- Rear guard of a small quadcopter, which also holds its radio receiver and two antennas.
- Datum: on the deck, midway between the rear columns; y aft, z up.
- Columns 3.5 mm across at x ±7.3, between the deck and a roof whose underside is at z 25. Deck (3 mm) and roof (1.5 mm) both end at y 3.2. The roof has a notch for the battery leads, 6.8 mm wide and open aft, from y −4.4.
- Receiver: 10 × 11 × 3 mm, with wires arriving from the front.
- Its antenna: a rod 56 mm long and 1 mm thick with a 2.6 mm hub, to lie crosswise, clear of metal above and below.
- Video antenna: a soft sleeve 2.3 mm thick round a 1.2 mm lead. It must rise aft, away from the pack on the roof. It weighs 1.4 g, with its tip 43 mm out.
- Two 2.9 mm battery leads rise between the columns.
- Crash knocks, outdoors. Yearly need: 1,000.

Knocks and delicate parts together ask for a soft block, so this is TPU. It grips without screws: 3.3 mm holes for the columns, a drawer 9.8 mm wide for the 10 mm receiver, and a 2 mm bore for the antenna's 2.3 mm sleeve. That bore leans 26° aft, and a 1.4 mm slit along it lets the lead be laid in sideways. The bore's grip alone holds the sleeve. A 3.4 × 1.2 mm tie slot straight through this bore would be blocked by the sleeve and would only take away grip, so there is none.

The rod lies in a 1.3 mm groove just behind the deck. The groove is open towards the front, and the deck's end closes it once the tail is in place. A notch 6.2 mm wide guides the battery leads and keeps them off the roof's edge.

At 21 mm wide, about 1.5 mm of wall is left outside each column. Most of the shape is one side profile carried straight across, so the mould opens sideways; the drawer, the notch, the window, the slit for the rod's hub, the column holes and the leaning bore need slides.

The part in FreeCAD (millimetres):

```python
"""Tail mount, in the aircraft's coordinates: the brief's datum lies at (0, 40, 6)."""

import math

import FreeCAD as App
import Part
from FreeCAD import Vector

FOOT_T, CHASSIS_T, COLUMN_L, TOP_T = 3, 3, 25, 1.5
DECK = FOOT_T + CHASSIS_T
ROOF = DECK + COLUMN_L
REAR_COLUMN = (7.3, 40)
COLUMN_D = 3.5
PIVOT_Z = DECK + COLUMN_L / 2
GUARD_GRIP = 0.2  # the soft tail is so much tighter than its columns, and taller than the room between deck and roof
GUARD_HOLE, GUARD_TOP = COLUMN_D - GUARD_GRIP, ROOF + GUARD_GRIP
TAIL_W, TAIL_RIB_W, TAIL_FRONT, TAIL_FLOOR = 21, 18.4, 36.6, 11.4
TAIL_PROFILE = [(TAIL_FRONT, DECK, 0), (43.5, DECK, 0), (43.5, 3.8, 0), (49.8, 3.8, 9), (58.4, 12.4, 1), (57.6, 14.5, 0), (60.3, 26, 14),
                (58.6, 34.4, 3), (53, 36.4, 3), (49.3, ROOF + TOP_T, 2), (43.5, ROOF + TOP_T, 0), (43.5, GUARD_TOP, 0),
                (TAIL_FRONT, GUARD_TOP, 0), (TAIL_FRONT, 28, 0), (49.5, 28, 1), (52.8, 30, 1.5), (56, 23.5, 5),
                (53.6, TAIL_FLOOR, 2), (TAIL_FRONT, TAIL_FLOOR, 0)]
TAIL_STEP = [(TAIL_W / 2, 50, 0), (TAIL_RIB_W / 2, 52.5, 0), (TAIL_RIB_W / 2, 62, 0), (TAIL_W / 2, 62, 0)]
TAIL_STEP_Z = 14.5
TAIL_WINDOW_W, TAIL_WINDOW_R = 12.6, 1
TAIL_WINDOW = [(50, TAIL_FLOOR + 0.6, 0), (56, TAIL_FLOOR + 0.6, 0), (57.6, 14.5, 0), (62, 14.5, 0), (62, 33.8, 0), (58.5, 33.8, 0),
               (56.5, 29.5, 0), (50, 27.5, 0)]
LEAD_NOTCH_W, LEAD_NOTCH_Y, TAIL_SLIT_W, STEM_SLIT_W = 6.2, 49.5, 2, 1.4  # the notch keeps the leads off the plate's edge
RECEIVER, RECEIVER_Z, RECEIVER_PLAY, CHANNEL_L = (10, 11, 3), 7.2, 0.3, 16  # the drawer grips the receiver by its sides
DIPOLE_AT = (44.7, 5.35)
DIPOLE_HUB_D = 2.6
DIPOLE_GROOVE = 1.3
DIPOLE_WAY = 2
STEM_GRIP = 0.3  # by which the tail squeezes the video antenna's soft sleeve
ANTENNA_AT, ANTENNA_LEAN = (0, 56.1, 35.4), 26
STEM_D = 2.3
STEM_IN = 7


def outline(corners):
    """A face through corners (x, y, radius)."""
    points = [Vector(x, y, 0) for x, y, radius in corners]
    edges, ends = [], []
    for i, (x, y, radius) in enumerate(corners):
        corner = points[i]
        start = end = corner
        if radius:
            before = (points[i - 1] - corner).normalize()
            after = (points[(i + 1) % len(points)] - corner).normalize()
            half = before.getAngle(after) / 2
            start = corner + before * (radius / math.tan(half))
            end = corner + after * (radius / math.tan(half))
            middle = corner + (before + after).normalize() * (radius / math.sin(half) - radius)
            edges.append(Part.Arc(start, middle, end).toShape())
        ends.append((start, end))
    for i in range(len(ends)):
        edges.append(Part.LineSegment(ends[i - 1][1], ends[i][0]).toShape())
    return Part.Face(Part.Wire(Part.sortEdges(edges)[0]))


def mirrored(half):
    return [(-x, y, radius) for x, y, radius in reversed(half)]


def across(corners, width):
    """A solid of the side view's corners (y, z, radius), centred on x = 0."""
    face = outline(corners)
    face.Placement = App.Placement(Vector(-width / 2, 0, 0), App.Rotation(Vector(1, 1, 1), 120))
    return face.extrude(Vector(width, 0, 0))


def aft_box(width, length, height, y, z):
    """A box centred on x = 0, which runs aft from y and up from z."""
    return Part.makeBox(width, length, height, Vector(-width / 2, y, z))


def antenna_place():
    return App.Placement(Vector(*ANTENNA_AT), App.Rotation(Vector(1, 0, 0), -ANTENNA_LEAN))


def tail_window():
    low, high = TAIL_WINDOW[0][1], TAIL_WINDOW[4][1]
    side = TAIL_WINDOW_W / 2
    face = outline([(-side, low, TAIL_WINDOW_R), (side, low, TAIL_WINDOW_R),
                    (side, high, TAIL_WINDOW_R), (-side, high, TAIL_WINDOW_R)])
    face.Placement = App.Placement(Vector(0, 0, 0), App.Rotation(Vector(1, 0, 0), 90))
    return across(TAIL_WINDOW, TAIL_WINDOW_W).common(face.extrude(Vector(0, TAIL_WINDOW[4][0], 0)))


def tail_drawer():
    """The way out for the battery leads, and the receiver's drawer, which is open above."""
    width, length, height = RECEIVER
    notch = aft_box(LEAD_NOTCH_W, LEAD_NOTCH_Y - TAIL_FRONT, COLUMN_L, TAIL_FRONT, PIVOT_Z)
    drawer = aft_box(width - GUARD_GRIP, length + RECEIVER_PLAY, height, TAIL_FRONT, RECEIVER_Z)
    channel = aft_box(LEAD_NOTCH_W, CHANNEL_L, TAIL_STEP_Z - RECEIVER_Z, TAIL_FRONT, RECEIVER_Z)
    return [notch, drawer.fuse(channel)]


def tail_slit():
    """For the dipole's hub and lead."""
    front = DIPOLE_AT[0] - DIPOLE_WAY - DIPOLE_HUB_D / 2 - RECEIVER_PLAY
    return aft_box(TAIL_SLIT_W, TAIL_W, TAIL_STEP_Z + 1, front, 0)


def stem_seat():
    """The video antenna's hole, slit towards the front so that its lead can be laid in."""
    length = 3 * STEM_IN
    hole = Part.makeCylinder((STEM_D - STEM_GRIP) / 2, length, Vector(0, 0, -length / 2))
    slit = aft_box(STEM_SLIT_W, STEM_IN + 2, length, -(STEM_IN + 2), -length / 2)
    return hole.fuse(slit).transformed(antenna_place().toMatrix())


def dipole_groove():
    y, z = DIPOLE_AT
    end = Part.makeCylinder(DIPOLE_GROOVE / 2, 2 * TAIL_W, Vector(-TAIL_W, y, z), Vector(1, 0, 0))
    way = aft_box(2 * TAIL_W, DIPOLE_WAY, DIPOLE_GROOVE, y - DIPOLE_WAY, z - DIPOLE_GROOVE / 2)
    return end.fuse(way)


tail = across(TAIL_PROFILE, TAIL_W)
steps = []
for step in (TAIL_STEP, mirrored(TAIL_STEP)):
    face = outline(step)
    face.translate(Vector(0, 0, TAIL_STEP_Z))
    steps.append(face.extrude(Vector(0, 0, COLUMN_L)))
rooms = [tail_window(), *tail_drawer(), tail_slit(), stem_seat()]
columns = [Part.makeCylinder(GUARD_HOLE / 2, ROOF + 1, Vector(side * REAR_COLUMN[0], REAR_COLUMN[1], 0)) for side in (1, -1)]
for room in steps + rooms + [dipole_groove()] + columns:
    tail = tail.cut(room)

result = tail.removeSplitter()
Part.show(result)
```
